The height setting of a robotic mower starts at this gear on the gearmotor's shaft.

1. Shaft: 4 mm with one flat 1.5 mm from its axis, pointing down. The shaft's end is at z 10, measured upward in mm from the module's front face.
2. Mating gear: PA6, 21 teeth, module 1, 20 degrees, profile shift -0.2, at 17.5 mm between axes. Its teeth lie at z 9.9 to 16.4.
3. Axial room: z 9.4 to 17.1. There the heads of the motor's two M3 screws, 5.6 mm wide and 8.5 mm from the axis, hang over the teeth.
4. Speed 200 rpm; torque 0.05 N m rated and 0.15 N m when stalled at a stop.
5. It goes down into mesh together with the motor, where the fitter cannot see the teeth.
6. Greased, in a closed case. 60,000 a year, fitted by hand press.

With 17.5 mm between axes and 21 teeth opposite, the pinion has 14 teeth. So few teeth would be undercut at the root without a profile shift of about 0.18. The +0.2 used here avoids that and matches the mating gear's -0.2.

Acetal runs well against PA6 and keeps its size in grease. At 0.15 N m the tooth force is 0.15 / 0.007 = 21 N; the 6.5 mm face matches the other gear's.

The bore is 3.92 mm with a flat, so it presses onto the shaft by 0.08 mm while the flat carries the torque. Almost 4 mm of plastic remains between bore and tooth root. A chamfer on the upper end starts the shaft.

The lower 1 mm of the teeth is pointed. With the motor jogged, they drop into the gaps. The mould is a plain two-plate tool.

The model, in FreeCAD:

```python
"""Pinion."""

import math
import FreeCAD as App
import Part
from FreeCAD import Vector

PLASTIC_FIT = 0.08  # the interference of the steel shaft in the moulded bore, on the diameter
MODULE, PRESSURE_ANGLE, BACKLASH, SHIFT = 1.0, 20.0, 0.3, 0.2
PINION_TEETH = 14
GEAR_Z, GEAR_W = 9.9, 6.5
TOOTH_POINT, POINT_THICKNESS = 1.0, 0.15  # the ends that slide into mesh are pointed over this length, to this share of their thickness
OUTPUT_D = 4.0
OUTPUT_FLAT = 1.5


def slope(degrees):
    return math.tan(math.radians(degrees))


def polar(radius, degrees, z):
    return Vector(radius * math.cos(math.radians(degrees)), radius * math.sin(math.radians(degrees)), z)


def post(at, d, z0, z1, angle=0.0):
    """A round boss or hole of diameter d at z0, which widens toward z1 by angle."""
    base, way, height = Vector(*at, z0), Vector(0, 0, 1 if z1 > z0 else -1), abs(z1 - z0)
    if angle:
        return Part.makeCone(d / 2, d / 2 + height * slope(angle), height, base, way)
    return Part.makeCylinder(d / 2, height, base, way)


def lead_in(at, d, z, way, size=0.4):
    """The chamfer at the mouth z of a hole that opens toward way."""
    return post(at, d - 0.2, z - way * (size + 0.1), z + way * 0.01, 45)


def spline(points):
    curve = Part.BSplineCurve()
    curve.interpolate(points)
    return curve.toShape()


def gear_face(teeth, shift, z, thickness=1.0):
    """An involute outline with a tooth on +X; its teeth keep that share of their thickness."""
    pitch, alpha = MODULE * teeth / 2, math.radians(PRESSURE_ANGLE)
    base, tip, root = pitch * math.cos(alpha), pitch + MODULE * (1 + shift), pitch - MODULE * (1.25 - shift)
    half = (MODULE * (math.pi / 2 + 2 * shift * math.tan(alpha)) - BACKLASH / 2) / (2 * pitch) + math.tan(alpha) - alpha
    start = max(base, root + 0.1)
    radii = [start + (tip - start) * (k / 5) ** 1.6 for k in range(6)]
    flank = [(r, thickness * math.degrees(half - math.tan(math.acos(base / r)) + math.acos(base / r))) for r in radii]
    foot, step, edges = flank[0][1] + math.degrees(0.12 / root), 360 / teeth, []
    for k in range(teeth):
        up = [polar(r, k * step - a, z) for r, a in flank]
        down = [polar(r, k * step + a, z) for r, a in reversed(flank)]
        edges += [Part.makeLine(polar(root, k * step - foot, z), up[0]), spline(up), Part.makeLine(up[-1], down[0]),
                  spline(down), Part.makeLine(down[-1], polar(root, k * step + foot, z)),
                  Part.makeLine(polar(root, k * step + foot, z), polar(root, (k + 1) * step - foot, z))]
    return Part.Face(Part.Wire(edges))


def gear_blank(teeth, shift, pointed, square):
    """Its teeth run from a pointed end to a square one."""
    full = pointed + math.copysign(TOOTH_POINT, square - pointed)
    faces = [gear_face(teeth, shift, pointed, POINT_THICKNESS), gear_face(teeth, shift, full), gear_face(teeth, shift, square)]
    return Part.makeLoft([face.OuterWire for face in faces], True, True)


def flatted(d, flat, z0, z1):
    """A round with one flat toward +X."""
    return post((0, 0), d, z0, z1).cut(Part.makeBox(d, 2 * d, z1 - z0, Vector(flat, -d, z0)))


gear = gear_blank(PINION_TEETH, SHIFT, GEAR_Z, GEAR_Z + GEAR_W)
gear = gear.cut(flatted(OUTPUT_D - PLASTIC_FIT, OUTPUT_FLAT, GEAR_Z, GEAR_Z + GEAR_W))
gear = gear.cut(lead_in((0, 0), OUTPUT_D, GEAR_Z + GEAR_W, 1))

result = gear
Part.show(result)
```
